A shaking drive stands on soft mounts, and three stops must let its steel plate move 3 mm in every direction, up and down included, and no further. The plate is 10 mm thick, its underside rests 23 mm above a 3 mm steel base that can be reached from below, and at each stop it has an open notch 18 mm wide with a round end centred on the stop's axis; two notches open to the left and one to the right. In starting and stopping the plate moves up to 2.3 mm and should touch nothing; in a van one stop alone may take a sideways knock of 410 N, and 900 stops are needed a year.

A spool, with the plate's edge in its groove, stops the plate up, down and sideways, except out of the notch; there the stop on the other side takes over. I turn it from acetal rod, which is tough and takes a knock from steel with less noise than metal would.

The neck is 12 mm thick, which leaves 3 mm all round in the 18 mm notch. The groove runs from 20 to 36 mm above the base, 3 mm below and above the plate. The flanges are 28 mm across; even with the plate pushed 3 mm to one side they still overlap both edges of the notch.

The worst sideways knock comes from the top edge of a lifted plate, 16 mm above the neck's root: 410 x 16 / 170 = 39 MPa, about 60% of what acetal bears. That holds for a smooth neck only: at roots with sharp corners the stress at least doubles, to some 80 MPa against the 65 MPa that acetal bears, and a knock can crack it there. So both roots of the neck have a 2 mm radius, which brings the peak down to about 1.5 x 39 = 59 MPa and stays clear of the plate's edges in starting and stopping.

An M6 thread from below holds the spool to the base. It is 17 mm deep and ends 3 mm under the neck, so the neck stays solid. The open notch lets the spool slide in from the side.

The model, in FreeCAD:

```python
"""Snubber. A spool in a notch of the drive plate, which limits its travel every way, in transport too."""

import FreeCAD as App
import Part
from FreeCAD import Vector

MOUNT_H = 23
PLATE_T = 10
SNUB_D = 28
SNUB_NECK = 12
SNUB_GAP = 3
SNUB_ROOT = 2  # radius at both roots of the neck, where a knock would crack a sharp corner
SNUB_TAP = (6, 17)
SNUB_GROOVE = (SNUB_NECK, MOUNT_H - SNUB_GAP, PLATE_T + 2 * SNUB_GAP)


def turned(r, height, groove):
    d, z, width = groove
    lower = Part.makeCylinder(r, z)
    neck = Part.makeCylinder(d / 2, width, Vector(0, 0, z))
    upper = Part.makeCylinder(r, height - z - width, Vector(0, 0, z + width))
    return lower.multiFuse([neck, upper]).removeSplitter()


def holes(piece, points, d, deep):
    """Holes in the piece in hand, to that depth on both sides of each point."""
    for p in points:
        piece = piece.cut(Part.makeCylinder(d / 2, 2 * deep, p - Vector(0, 0, deep)))
    return piece


snubber = turned(SNUB_D / 2, 41, SNUB_GROOVE)
roots = [edge for edge in snubber.Edges if isinstance(edge.Curve, Part.Circle) and abs(edge.Curve.Radius - SNUB_NECK / 2) < 0.01]
snubber = snubber.makeFillet(SNUB_ROOT, roots)
snubber = holes(snubber, [Vector(0, 0, 0)], *SNUB_TAP)

result = snubber
Part.show(result)
```
